Where a landing leg meets its skid, one fitting must hold both carbon tubes.

- Datum: the crossing of the two axes, which are square to each other.
- Skid: 10 mm outside, passing straight through.
- Leg: 16 mm outside, 1 mm wall, ending above the skid; it can be ordered to any length.
- Floor: 9.5 mm below the skid's axis. The leg leans 17.5° from upright, and the fitting must not touch the ground.
- Load: 117 N along the leg when the aircraft bears its full standing load.
- Neither tube may be drilled. The fitting must slide to its place on the skid and then hold both tubes against sliding and turning.
- Service is outdoors, on grass and tarmac. Yearly quantity: 800.

Both tubes lie in one plane, so a single slit along that plane can open both seats. Two M3 bolts then grip skid and leg together. They stand 13.5 mm either side of the leg's axis and 11 mm above the skid's, clear of both tubes.

The shape has two crossing bores and a web, which suits moulding; slides form the seats and the slit. Glass-filled nylon doesn't corrode and can flex as the 1.5 mm slit closes.

Walls are 2.5 mm. The skid's barrel thus has a radius of 7.5 mm and stays 2 mm off the floor. The leg sits 20.5 mm deep and rests on a 2.5 mm floor above the skid. Less the slit, the tube's end bears on 44 mm², so 117 N is 2.7 MPa. A web 7 mm thick, slit included, joins the barrels and carries the bolts.

CAD program (FreeCAD, mm):

```python
"""Skid tee. The skid runs along x and the leg along y; one slit through both seats lets two bolts grip both tubes."""

import math

import FreeCAD as App
import Part
from FreeCAD import Vector

SIDES = (1, -1)
CLEAR = {2: 2.2, 3: 3.2}  # close clearance holes
DRAFT = 1
LEG_D = 16
SKID_D = 10
TEE_L, TEE_H, TEE_WALL, TEE_FLOOR, TEE_WEB, TEE_SLIT, TEE_BOLT = 35, 28, 2.5, 7.5, 3.5, 1.5, (13.5, 11)

X, Y, Z = Vector(1, 0, 0), Vector(0, 1, 0), Vector(0, 0, 1)


def web_outline(z):
    """The web's outline at height z, its sloping edges drawn in by the draft."""
    end = TEE_L / 2 + 1
    inset = abs(z) * math.tan(math.radians(DRAFT)) * math.hypot(end - 9, 10) / 10
    low, high = end - inset, 9 - inset
    points = [(-low, 0), (low, 0), (low, 14), (high, 24), (-high, 24), (-low, 14)]
    return Part.makePolygon([Vector(x, y, z) for x, y in points + points[:1]])


skid, leg = SKID_D / 2 + TEE_WALL, LEG_D / 2 + TEE_WALL
web = Part.makeLoft([web_outline(z) for z in (-TEE_WEB, 0, TEE_WEB)], True, True)

tee = Part.makeCylinder(skid, TEE_L, Vector(-TEE_L / 2, 0, 0), X)
tee = tee.multiFuse([
    Part.makeCone(skid - 1, leg, TEE_FLOOR + 1, Vector(0, 0, 0), Y),
    Part.makeCylinder(leg, TEE_H - TEE_FLOOR - 1, Vector(0, TEE_FLOOR + 1, 0), Y),
    web,
])
tee = tee.common(Part.makeBox(TEE_L, 3 * TEE_H, 3 * leg, Vector(-TEE_L / 2, -1.5 * TEE_H, -1.5 * leg)))
tee = tee.removeSplitter()

tee = tee.cut(Part.makeCylinder(SKID_D / 2, TEE_L + 2, Vector(-TEE_L / 2 - 1, 0, 0), X))
tee = tee.cut(Part.makeCylinder(LEG_D / 2, TEE_H, Vector(0, TEE_FLOOR, 0), Y))
tee = tee.cut(Part.makeBox(TEE_L + 2, TEE_H + 1, TEE_SLIT, Vector(-TEE_L / 2 - 1, 0, -TEE_SLIT / 2)))
for s in SIDES:
    tee = tee.cut(Part.makeCylinder(CLEAR[3] / 2, 4 * TEE_WEB, Vector(s * TEE_BOLT[0], TEE_BOLT[1], -2 * TEE_WEB), Z))

result = tee.removeSplitter()
Part.show(result)
```
